A bench lid is divided into two fields of slats by a member across its middle. It joins two long rails, 18 thick and 380 mm apart, through mortises 25.2 × 8.2 and 23 deep at the lid's centreline. Nine slats come in from each side, 36 wide and 10 thick, flush with the lid's top. Their shoulders stop 26.5 mm from the centreline; a tongue, 5 thick and level with the slat's underside, runs on to 16.5. The walls that carry the rails begin 32 mm outside the rails' inner edges. At worst one 80 kg person sits squarely on this member. The slats swell and shrink with the weather. The yearly need is 6,000.

The slats set both grooves. Each is 5.2 wide and 9 deep, with 4.9 mm of wood above it and 7.9 below, so neither lip is fragile. With the member 50 wide, the slats' shoulders stand 1.5 mm clear and the tongues enter by 8.5. Plain, continuous grooves let the slats be spaced by a comb during gluing, and the cutter runs straight through from shoulder to shoulder.

The member is oiled acacia, 18 thick to match the rails, with glued tenons 25 × 8 × 22.

The tenons are the critical place. With 400 N at each end and 32 mm to the wall, 12.8 N m on the tenon's 232 mm³ gives 55 MPa if it bends alone. The shoulders above and below relieve it, and the slats carry some weight away, but this joint should be load tested.

The part in CadQuery (millimetres):

```python
"""Lid centre member."""

import cadquery as cq

DEPTH = 480
EASE = 2  # radius on the long edges of all wood
FRAME_W, FRAME_T = 50, 18  # rails, uprights, stiles and lid members
FIT = 0.2  # room for glue
TENON_L, TENON_W, TENON_T = 22, 25, 8  # round-edged, so that it fills its mortise
LEAD_IN = 1.5  # chamfer on the tenons' ends
LID_SLAT_T = 10
TONGUE_T = 5
GROOVE_DEPTH = 9
GROOVE_Z = FRAME_T / 2 - LID_SLAT_T + TONGUE_T / 2
LID_SPAN = DEPTH - 2 * FRAME_W


def stick(length, width, thickness):
    return cq.Workplane("XY").box(length, width, thickness).edges("|X").fillet(EASE)


def tenons(span):
    """Both tenons of a member."""
    tenon = (
        cq.Workplane("YZ", origin=(span / 2, 0, 0))
        .slot2D(TENON_W, TENON_T)
        .extrude(TENON_L)
        .faces(">X")
        .edges()
        .chamfer(LEAD_IN)
    )
    return tenon.union(tenon.mirror("YZ"))


def tenoned(span):
    return stick(span, FRAME_W, FRAME_T).union(tenons(span))


sides = (1, -1)

grooves = (
    cq.Workplane("XY", origin=(0, 0, GROOVE_Z))
    .pushPoints([(0, side * FRAME_W / 2) for side in sides])
    .box(LID_SPAN, 2 * GROOVE_DEPTH, TONGUE_T + FIT)
)
member = tenoned(LID_SPAN).cut(grooves)

result = member
```
